Two identical end walls close an open tray from which visitors at a fair pick plastic cards, so 120 are needed a year. Measured from the tray's lower front corner, each meets a 3 mm floor, 48 mm deep, with an 11.8 mm tab centred at 24 mm, and two 3 mm walls that lean back 27 degrees: their rear faces meet the floor's top 4 and 48 mm from the front, they are 32 and 44 mm long up the slope, and each has an 11.8 mm tab centred 12 mm up. The tray holds 5 N of cards indoors, and hands brush along its edges.

With 5 N of cards, the joints matter more than strength. The side is laser-cut from 3 mm birch plywood, like the panels it meets, and glued.

Its outline follows the two leaning walls: the front edge is flush with the front wall's outer face and the rear edge with the back wall's rear face. Nothing stands out for a hand to catch. The top edge slopes from one wall's top to the other's, which makes the side 68 mm long and 44 mm high.

Each wall's tab enters a notch 12 mm high that is open at the edge, and the floor's tab a notch in the base. For 3 mm sheet the floor's notch is 3.3 mm deep and the walls' notches are 3.15 mm deep, since plywood varies in thickness. They set the 27 degree lean without a jig. The shape is symmetrical through its thickness, so one drawing serves both ends.

The part in FreeCAD (millimetres):

```python
"""Tray side."""

import math
import FreeCAD as App
import Part
from FreeCAD import Vector

PLY3 = 3
SHEET_PLAY = 0.3
TRAY_DEPTH = 48
TRAY_LEAN = 27
TRAY_FRONT_H = 32
TRAY_BACK_H = 44
TRAY_TAB = 12
TRAY_SIN, TRAY_COS = math.sin(math.radians(TRAY_LEAN)), math.cos(math.radians(TRAY_LEAN))


def corner(wall, up, out):
    """Where a point of a leaning wall falls on the side, whose lower rear edge stands on the tray's floor."""
    return Vector(wall + up * TRAY_SIN - out * TRAY_COS, PLY3 + up * TRAY_COS + out * TRAY_SIN, 0)


def plate(points):
    """A sheet of plywood with the given outline."""
    return Part.Face(Part.makePolygon(points + points[:1])).extrude(Vector(0, 0, PLY3))


TRAY_WALLS = PLY3 + 1, TRAY_DEPTH

front, back = TRAY_WALLS
side = plate([Vector(0, 0, 0), Vector(TRAY_DEPTH, 0, 0), corner(back, 0, 0), corner(back, TRAY_BACK_H, 0),
              corner(back, TRAY_BACK_H, PLY3), corner(front, TRAY_FRONT_H, PLY3), corner(front, 0, PLY3)])

slots = []
for wall in TRAY_WALLS:
    low, high = TRAY_TAB / 2, TRAY_TAB * 3 / 2
    inner, outer = -SHEET_PLAY / 2, PLY3 + SHEET_PLAY / 2
    slots.append(plate([corner(wall, low, inner), corner(wall, high, inner),
                        corner(wall, high, outer), corner(wall, low, outer)]))
slots.append(Part.makeBox(TRAY_TAB, 2 * (PLY3 + SHEET_PLAY), PLY3,
                          Vector((TRAY_DEPTH - TRAY_TAB) / 2, -(PLY3 + SHEET_PLAY), 0)))

result = side.cut(slots).removeSplitter()
Part.show(result)
```
